- Insulates the coils of a 220 V inverter-fed motor from the steel of one stator slot.
- Datum: stator axis and the core's end faces, 90 apart.
- Slot: 6.2 wide at radius 17.4, widening to 11.3 at its floor at radius 26.8; floor corners R2.5.
- The slot holds 24 conductors, each of three Ø0.75 wires; every tenth of a millimetre lost costs copper room.
- The coil heads begin 3 beyond each end of the core.
- A separate wedge closes the side toward the bore.
- Class F, 155 °C; soaked in varnish after winding.
- Twelve slots a motor, 60,000 pieces a year.

The liner must insulate at 155 °C, fold round R2.5 corners and take little room. Aramid paper 0.25 mm thick does this. The piece is a flat blank, about 26.5 × 95 mm, die-cut and folded into a U that follows both slot sides and the floor.

It stays open toward the bore, where the coils go in and the wedge follows. Its sides run right up to radius 17.4, so the wedge's legs can overlap them.

The length is the core's 90 mm plus 2.5 mm at each end. These ends keep the wires off the core's sharp edges and lengthen the path from copper to steel. They stop 0.5 mm short of the coil heads. Varnish fixes the liner to core and coils.

The part in FreeCAD (millimetres):

```python
"""Slot liner. The stator axis is z; the liner's end lies at z = 0, so the core's end faces are at z = 2.5 and 92.5."""

import FreeCAD as App
import Part
from FreeCAD import Vector
from math import cos, radians, tan

STACK_L = 90
SLOTS = 12
TOOTH = 3
SLOT_TOP = 17.4
SLOT_FLOOR = 26.8
SLOT_R = 2.5
LINER_T = 0.25
CUFF = 2.5


def slot_half(x, inset=0):
    """Half the width of the stator slot that lies along +x, between parallel teeth."""
    return x * tan(radians(180 / SLOTS)) - (TOOTH / 2 + inset) / cos(radians(180 / SLOTS))


def slot(top, inset=0):
    floor = SLOT_FLOOR - inset
    points = [
        Vector(top, -slot_half(top, inset), 0),
        Vector(floor, -slot_half(floor, inset), 0),
        Vector(floor, slot_half(floor, inset), 0),
        Vector(top, slot_half(top, inset), 0),
    ]
    room = Part.Face(Part.makePolygon(points + points[:1])).extrude(Vector(0, 0, STACK_L + 2 * CUFF))
    corners = [e for e in room.Edges if abs(e.CenterOfMass.x - floor) < 1e-3 and e.BoundBox.ZLength > 1]
    return room.makeFillet(SLOT_R - inset, corners)


liner = slot(SLOT_TOP).cut(slot(SLOT_TOP - 1, LINER_T))

result = liner
Part.show(result)
```
